The same pin serves three places in a toy: two floor rollers and one gear. 300,000 a year. Datum: the face it enters by; depths in mm.

- At a roller: plastic cheeks with 1.98 bores lie from 0 to 2.3 and from 9.8 to 12.1. The roller, bore 2.15, turns between them. A paw puts 17 N on it.
- At the gear: a 1.98 plastic bore from 0 to 2.0, then a gear with a 2.1 bore from 2.15 to 8.25, then a 2.1 socket from 8.4 to 12.5. Tooth forces are about 5 N.
- At the gear's entry face is a recess 3.9 across and 0.9 deep. Another part turns 0.7 beyond its mouth.
- The pin stays put for the toy's life and needs no gauge for its depth.
- Greased at the gear; dust and damp at the rollers.

One pin for all three places means one tool and no mix-ups at the bench. It is headed from 2 mm wire in C10C steel and nickel-plated against damp.

The head sets the depth. It is 3.6 mm across and 0.9 mm high, so it lies flush in the gear's recess and stays clear of the part that turns beyond. The shank is 12.2 mm long. That reaches through both cheeks at a roller, and ends 0.3 mm short of the socket's floor at the gear.

A short knurl under the head, from 0.2 to 2.0 mm, bites into the first bore and keeps the pin from turning or backing out. Beyond it the shank is smooth, because roller and gear run there. The tip is chamfered to find the far bore.

With 17 N at the middle of a 7.5 mm span, the pin bends at 17 × 7.5 / 4 / 0.785 = 41 MPa, which is little for steel.

The part in FreeCAD (millimetres):

```python
"""Pivot pin. Carries a roller or the compound gear. Knurled under its head, where it is pressed in; the knurl is not drawn, so the shank is plain here."""

import FreeCAD as App
import Part
from FreeCAD import Vector

LEAD_IN = 0.3
SHAFT_D = 2.0
ROLLER_POCKET = (7.2, 16.4, 15.2)
CHEEK = 2.4
PIN_L, PIN_HEAD_D, PIN_HEAD_H = ROLLER_POCKET[0] + 2 * CHEEK + 0.2, 3.6, 0.9


def half_section(*points):
    """A polygon of (radius, height) corners, to revolve about Z."""
    corners = [Vector(r, 0, z) for r, z in points]
    return Part.Face(Part.makePolygon(corners + corners[:1]))


def pin_section():
    r, head, cut = SHAFT_D / 2, PIN_HEAD_D / 2, LEAD_IN
    return [(0, -PIN_HEAD_H), (head - cut, -PIN_HEAD_H), (head, cut - PIN_HEAD_H), (head, 0), (r, 0), (r, PIN_L - cut), (r - cut, PIN_L), (0, PIN_L)]


pin = half_section(*pin_section()).revolve(Vector(0, 0, 0), Vector(0, 0, 1), 360)

result = pin
Part.show(result)
```
